- Leads cables from a corrugated conduit (21.2 mm outside, 16.2 inside) through a wall at 90°. Conduit pull: 150 N.
- Datum: where the axes cross. Conduit enters from -x, wall lies toward -y.
- Soft sleeve on the conduit's end, 14 long, its inner end at x = -17.5. Wall at its rings 1.4 to 1.5, to be squeezed 10 to 20% on a seamless bore.
- Clip, pressed in along -z, centred at x = -36: 8.1 long, 25.8 wide. Feet at z = -3.5, falling inward at 25°. Hooks 5 long, centred at x = -34.7, reach z = -9.8 and catch at z = -4.8, y = ±13.55.
- Wall 1 to 4 thick, hole 20.2 to 20.5; gasket 28.5 x 2; nut M20 x 1.5, 5.8 thick, 750 N clamp.
- A 13 mm bundle is pulled through; no sharp inner corner.
- 300,000 a year, from a moulder without collapsing cores.

Conduit, clip and wall meet in one bent piece, and 300,000 a year pays for an injection mould. PA6 is tough and light.

The mould splits in the plane of the bend, so its halves form the thread, the window and the hook slots. Two cores meet in the bend. The socket's core leaves a seamless bore, 23.8 narrowing to 23.5 mm, which squeezes the sleeve's rings. Seven ribs carry the shoulder in to 16.2 mm, because the conduit would pass the 22 mm passage behind it.

The window is 8.3 x 26 mm, 0.1 clear of the clip on each side. Bridges beside it carry the pull and give the hooks their catch.

The inner corner gets R0.8 along its edge, to the full width of the spigot's bore, 7.6 mm either side of the middle. A 13 mm bundle bears on it up to 6.5 mm either side; a straight trough 12 mm wide would round only 4.6 mm, and the sharp edge beyond could cut the bundle. Each core strips from half of the rounding, an undercut of at most 0.23 mm, in the middle; toward the ends the corner is blunter and the undercut smaller. The spigot is 12.5 mm long, enough for gasket, 4 mm wall and nut (11.8). Its bore is 15.1 mm at the narrowest.

CAD program (CadQuery, mm):

```python
"""Elbow body."""

from math import radians, tan
import cadquery as cq

DRAFT = 0.6  # degrees
SLOPE = tan(radians(DRAFT))
PLAY = 0.1  # a side, between clip and body
CONDUIT_BORE = 16.2
MOUTH_X, MOUTH_ROUND, MOUTH_D, LEAD_IN_L = -47, 1.5, 26, 1
COLLAR_D, BARREL_D, NECK_D = 31.4, 28.5, 23.4
BEND_X = -2.5  # centre of the bend's round back
BRIDGE_END_X, BRIDGE_TOP, BRIDGE_BOTTOM = -29, 7.8, -4.8
WINDOW_X, WINDOW_L, WINDOW_W = -36, 8.3, 26
WINDOW_FLOOR, SEAT_SLANT = -3.5, 25  # the clip's seats fall inward, the way its legs swing
SEAT_SLOPE = tan(radians(SEAT_SLANT))
SLOT_W, SLOT_PLAY = 2.8, 0.35  # room for a hook to enter and to bend inward
PRY_CHAMFER = 0.8  # behind the clip's notch, for the screwdriver to lie on
ENTRY_D = 24.4  # the bore at the window, whose edges stay clear of the cap's rings
SOCKET_D, SEAL_LEAD_L = 23.8, 1.2  # the sealing bore and the cone that leads into it
SHOULDER_X = -17.5  # the stop that sets grooves under the clip's ribs
STOPS, STOP_W, STOP_ARC = 7, 2, 210  # ribs that carry the shoulder in to the conduit's bore
PASSAGE_D, PASSAGE_X = 22, -3.1  # the back of its bend lies flush with the spigot's bore
FLANGE_D, FLANGE_T, FLANGE_Y = 30, 2, -17.8
FLANGE_CONE, FLANGE_FILLET = 0.1, 0.5  # draft on both faces, and the root behind
THREAD_FILLET = 0.2  # between spigot and flange
THREAD_D = 20
THREAD_L = 12.5
TIP_Y = FLANGE_Y - THREAD_L
SPIGOT_BORE, TIP_CHAMFER = 16, 0.6
SPIGOT_SLOPE = tan(radians(1))  # the bore's draft, which thickens the wall at the thread's root
THROAT_R = 0.8  # the corner that the wires are drawn over, as round as the cores can be stripped from
THROAT_GAP = 0.01  # keeps the rounded room just off the bores' walls, so that it cuts only the corner
SEAM = 0.1  # height of the parting line
MARK_D, MARK_DEPTH = 4, 0.3  # ejector pads
MARKS = [(-43, 0, COLLAR_D / 2), (-13, 0, BARREL_D / 2), (0, -12, NECK_D / 2)]
DIMPLE_D, DIMPLE_X, DIMPLE_Z = 1, -33, 0.8  # on the near bridge, over the seam
CLIP_L = WINDOW_L - 2 * PLAY
NOTCH_W = 5.5
RIB_TAPER = 0.25
HOOK_L = 5
HOOK_X = (CLIP_L - HOOK_L) / 2 - RIB_TAPER  # at the rear, so that the clip fits one way round only
CAP_L = 14


def bent_barrel(d, start_x, bend_x, draft=0):
    """A barrel along x whose end turns toward -y: a quarter ball behind, a mitre in front."""
    r = d / 2 - (bend_x - start_x) * tan(radians(draft))
    wedge = (
        cq.Workplane("XY")
        .polyline([(bend_x - d, d), (bend_x - d, -d), (bend_x + d, -d)])
        .close()
        .extrude(d, both=True)
    )
    mitre = (
        cq.Workplane("YZ", origin=(bend_x, 0, 0))
        .circle(r)
        .extrude(d)
        .intersect(wedge)
        .mirror((1, 1, 0), (bend_x, 0, 0), union=True)
    )
    ball = cq.Workplane("XY", origin=(bend_x, 0, 0)).sphere(r, angle3=90)
    straight = (
        cq.Workplane("YZ", origin=(start_x, 0, 0))
        .circle(d / 2)
        .extrude(bend_x - start_x, taper=draft)
    )
    return mitre.union(ball).union(straight)


def drafted_block(length, width, height, origin):
    """A block with sharp corners that widens by the draft from its origin up, or down if height is negative."""
    grown = 2 * abs(height) * SLOPE
    return (
        cq.Workplane("XY", origin=origin)
        .rect(length, width)
        .workplane(offset=height)
        .rect(length + grown, width + grown)
        .loft(ruled=True)
    )


def socket_room():
    """Mouth, wide entry, cone, sealing bore, shoulder and the passage into the bend."""
    entry, r, cone_x = ENTRY_D / 2, SOCKET_D / 2, SHOULDER_X - CAP_L
    room = (
        cq.Workplane("XY")
        .polyline([
            (MOUTH_X, 0),
            (SHOULDER_X, 0),
            (SHOULDER_X, r - (CAP_L - SEAL_LEAD_L) * SLOPE),
            (cone_x + SEAL_LEAD_L, r),
            (cone_x, entry),
            (MOUTH_X + LEAD_IN_L, entry + (cone_x - MOUTH_X) * SLOPE),
            (MOUTH_X, MOUTH_D / 2),
        ])
        .close()
        .revolve(360, (0, 0, 0), (1, 0, 0))
        .union(bent_barrel(PASSAGE_D, SHOULDER_X, PASSAGE_X, DRAFT))
    )
    # Stop ribs with round crests; the inside of the bend stays free for the wires
    ribs = (
        cq.Workplane("YZ", origin=(SHOULDER_X, 0, 0))
        .polarArray(PASSAGE_D / 2, -STOP_ARC / 2, STOP_ARC, STOPS)
        .slot2D(PASSAGE_D - CONDUIT_BORE, STOP_W)
        .extrude(BARREL_D, taper=-DRAFT)
    )
    return room.cut(ribs)


def spigot_room():
    """The spigot's bore, up to where it opens fully into the bend."""
    r, end_y = SPIGOT_BORE / 2, -PASSAGE_D / 4
    return (
        cq.Workplane("XY")
        .polyline([
            (0, TIP_Y),
            (r + TIP_CHAMFER, TIP_Y),
            (r, TIP_Y + TIP_CHAMFER),
            (r - (end_y - TIP_Y) * SPIGOT_SLOPE, end_y),
            (0, end_y),
        ])
        .close()
        .revolve(360, (0, 0, 0), (0, 1, 0))
    )


def throat_room():
    """The inner corner of the bend, rounded along its edge to the full width of the spigot's bore."""
    r, bore = PASSAGE_D / 2 - THROAT_GAP, SPIGOT_BORE / 2 - THROAT_GAP
    passage = (
        cq.Workplane("XY")
        .polyline([
            (SHOULDER_X, 0),
            (SHOULDER_X, r),
            (-SHOULDER_X, r + 2 * SHOULDER_X * SLOPE),
            (-SHOULDER_X, 0),
        ])
        .close()
        .revolve(360, (0, 0, 0), (1, 0, 0))
    )
    spigot = (
        cq.Workplane("XY")
        .polyline([(0, TIP_Y), (bore, TIP_Y), (bore + TIP_Y * SPIGOT_SLOPE, 0), (0, 0)])
        .close()
        .revolve(360, (0, 0, 0), (0, 1, 0))
    )
    # Only the side toward the socket, below the stop ribs
    corner = (
        cq.Workplane("XY", origin=(-PASSAGE_D / 2, FLANGE_Y, 0))
        .box(PASSAGE_D / 2, -PASSAGE_D / 4 - FLANGE_Y, PASSAGE_D, centered=(False, False, True))
    )
    return (
        passage.union(spigot)
        .intersect(corner)
        .edges(cq.selectors.NearestToPointSelector((-SPIGOT_BORE / 4, -PASSAGE_D / 2, 0)))
        .fillet(THROAT_R)
    )


def window_room():
    """The clip's window, from its two slanted seats upward."""
    origin = (WINDOW_X, 0, WINDOW_FLOOR)
    seats = (
        cq.Workplane("YZ", origin=origin)
        .polyline([(-WINDOW_W / 2, 0), (0, -WINDOW_W / 2 * SEAT_SLOPE), (WINDOW_W / 2, 0)])
        .close()
        .extrude(WINDOW_L / 2, both=True)
    )
    return drafted_block(WINDOW_L, WINDOW_W, COLLAR_D / 2 - WINDOW_FLOOR + 1, origin).union(seats)


step = (COLLAR_D - BARREL_D) / 2
front, end = WINDOW_X - WINDOW_L / 2, BRIDGE_END_X + step

# Collar, cut back to the mouth ring and two bridges
body = (
    cq.Workplane("YZ", origin=(MOUTH_X, 0, 0))
    .circle(COLLAR_D / 2)
    .extrude(end - MOUTH_X)
    .faces("<X").edges().fillet(MOUTH_ROUND)
    .faces(">X").edges().chamfer(step)
)
for ledge, out in ((BRIDGE_TOP, COLLAR_D), (BRIDGE_BOTTOM, -COLLAR_D)):
    body = body.cut(
        cq.Workplane("XZ")
        .polyline([(front + abs(z - WINDOW_FLOOR) * SLOPE, z) for z in (out, ledge)] + [(0, ledge), (0, out)])
        .close()
        .extrude(COLLAR_D, both=True)
    )
body = body.union(bent_barrel(BARREL_D, front, BEND_X))

# Seam along collar and barrel
for d, start, stop in ((COLLAR_D, MOUTH_X + MOUTH_ROUND, BRIDGE_END_X), (BARREL_D, BRIDGE_END_X, BEND_X)):
    body = body.union(
        cq.Workplane("YZ", origin=(start + SEAM, 0, 0))
        .rarray(d, 1, 2, 1)
        .polygon(4, 2 * SEAM)
        .extrude(stop - start - 2 * SEAM)
    )

# Neck, flange and spigot
spigot = (
    cq.Workplane("XY")
    .polyline([
        (0, TIP_Y),
        (THREAD_D / 2 - TIP_CHAMFER, TIP_Y),
        (THREAD_D / 2, TIP_Y + TIP_CHAMFER),
        (THREAD_D / 2, FLANGE_Y),
        (FLANGE_D / 2, FLANGE_Y + FLANGE_CONE),
        (FLANGE_D / 2, FLANGE_Y + FLANGE_T),
        (NECK_D / 2, FLANGE_Y + FLANGE_T + FLANGE_CONE),
        (NECK_D / 2, -BARREL_D / 4),
        (0, -BARREL_D / 4),
    ])
    .close()
    .revolve(360, (0, 0, 0), (0, 1, 0))
    .edges(cq.selectors.NearestToPointSelector((0, FLANGE_Y + FLANGE_T + FLANGE_CONE, 0)))
    .fillet(FLANGE_FILLET)
    .edges(cq.selectors.NearestToPointSelector((0, FLANGE_Y, 0)))
    .fillet(THREAD_FILLET)
)
body = (
    body.union(spigot)
    .cut(socket_room())
    .cut(spigot_room())
    .cut(throat_room())
    .cut(window_room())
)

# Chamfer for the screwdriver
body = body.cut(
    cq.Workplane("XZ", origin=(front + WINDOW_L + (BARREL_D / 2 - WINDOW_FLOOR) * SLOPE, 0, BARREL_D / 2))
    .polyline([(-PRY_CHAMFER, -2 * PRY_CHAMFER), (2 * PRY_CHAMFER, PRY_CHAMFER), (-PRY_CHAMFER, PRY_CHAMFER)])
    .close()
    .extrude(NOTCH_W / 2, both=True)
)

# Slots for the hooks, open to the side under the bridges
slot_l = HOOK_L + 2 * SLOT_PLAY
grown = 2 * (WINDOW_FLOOR - BRIDGE_BOTTOM) * SLOPE
for side in (-1, 1):
    body = body.cut(
        drafted_block(
            slot_l, SLOT_W, -BARREL_D / 2,
            (WINDOW_X + HOOK_X, side * (WINDOW_W - SLOT_W) / 2, WINDOW_FLOOR),
        )
    )
    body = body.cut(
        drafted_block(
            slot_l + grown, 2 * SLOT_W + grown, -BARREL_D / 2,
            (WINDOW_X + HOOK_X, side * WINDOW_W / 2, BRIDGE_BOTTOM),
        )
    )

# Ejector pads
body = body.cut(cq.Workplane("XY").pushPoints(MARKS).cylinder(2 * MARK_DEPTH, MARK_D / 2))
body = body.cut(
    cq.Workplane("XY", origin=(0, FLANGE_Y + FLANGE_T / 2, FLANGE_D / 2))
    .box(FLANGE_T, 2 * FLANGE_T, MARK_DEPTH)
)
body = body.cut(
    cq.Workplane("XZ", origin=(DIMPLE_X, -COLLAR_D / 2, DIMPLE_Z))
    .circle(DIMPLE_D / 2)
    .extrude(-SEAM)
)

result = body
```
